Needed: a small holder for a glowing toy quadcopter, four to a craft, 400,000 a year.

It sits on a 2.0 mm square carbon arm and is slid on from the arm's outer end before the motor housing follows. The housing's end face then stops it from moving outward. Take the arm's centreline as datum. Two soft light fibres, 3 mm in diameter, run parallel to the arm at its height, 4.3 mm to either side. They are laid in from above and, being bent beyond this point, try to spring out. Two motor leads of 0.6 mm run side by side below the arm, 2.7 mm under the centreline, and are pushed in from below.

Rotor blades pass 7 mm above the centreline. The fibres should seem to glow without a break.

An opaque holder would put a dark band across each fibre, so this one is clear polycarbonate. Its section is the same along the arm apart from rounded ends, so a plain two-part mould does it, with many cavities.

A 2.1 mm square hole slides on the arm and cannot turn. On each side a jaw with a 1 mm wall takes a fibre. Its mouth is 2.6 mm wide, 0.4 mm less than the fibre, so the soft fibre squeezes in and the lips keep it there; flared edges guide it. The clip reaches only about 2 mm above the centreline, well below the blades.

Underneath, a 1.3 mm round seat holds both leads side by side. Its 0.5 mm mouth lets them in one at a time with a light push. The clip is 4.5 mm long.

CAD program (CadQuery, mm):

```python
"""Double clip."""

import cadquery as cq

ARM = 2
PLAY = 0.2
FIBRE_D = 3
FIBRE_OFF = 4.3
CLIP_L, CLIP_WALL, CLIP_MOUTH, CLIP_BLEND = 4.5, 1, 2.6, 0.9
WIRE_D, WIRE_Z, WIRE_MOUTH = 0.6, -2.7, 0.5  # motor leads and their jaw under the double clip


def jaw_opening():
    """Seat for a fibre, with a narrower mouth and a lead-in."""
    lips = [(CLIP_MOUTH / 2, 0), (CLIP_MOUTH / 2, 1.3), (CLIP_MOUTH / 2 + 0.6, 2.6)]
    mouth = (
        cq.Workplane("YZ")
        .polyline(lips + [(-x, y) for x, y in lips[::-1]])
        .close()
        .extrude(CLIP_L, both=True)
    )
    return cq.Workplane("YZ").circle(FIBRE_D / 2).extrude(CLIP_L, both=True).union(mouth)


jaw = FIBRE_D / 2 + CLIP_WALL
wire_plane = cq.Workplane("YZ", origin=(0, 0, WIRE_Z))

clip = (
    cq.Workplane("XY")
    .box(CLIP_L, 2 * FIBRE_OFF, ARM + PLAY / 2 + 2 * CLIP_WALL)
    .edges("|X")
    .fillet(1)
)
clip = (
    clip.union(wire_plane.circle(WIRE_D + CLIP_WALL + PLAY).extrude(CLIP_L / 2, both=True))
    .cut(wire_plane.circle(WIRE_D + 0.05).extrude(CLIP_L, both=True))
    .cut(
        wire_plane.polyline(
            [(-WIRE_MOUTH / 2, -WIRE_D), (-WIRE_D, -2), (WIRE_D, -2), (WIRE_MOUTH / 2, -WIRE_D), (0, 0)]
        )
        .close()
        .extrude(CLIP_L, both=True)
    )
    .cut(cq.Workplane("XY").box(2 * CLIP_L, ARM + PLAY / 2, ARM + PLAY / 2))
)
for y in (-FIBRE_OFF, FIBRE_OFF):
    clip = clip.union(
        cq.Workplane("YZ").center(y, 0).circle(jaw).extrude(CLIP_L / 2, both=True)
    ).cut(jaw_opening().translate((0, y, 0)))

outline = (
    cq.Workplane("XY")
    .box(CLIP_L, 2 * (FIBRE_OFF + jaw) + 0.1, 4 * jaw)
    .edges("|Z")
    .fillet(CLIP_BLEND)
)

result = clip.intersect(outline)
```
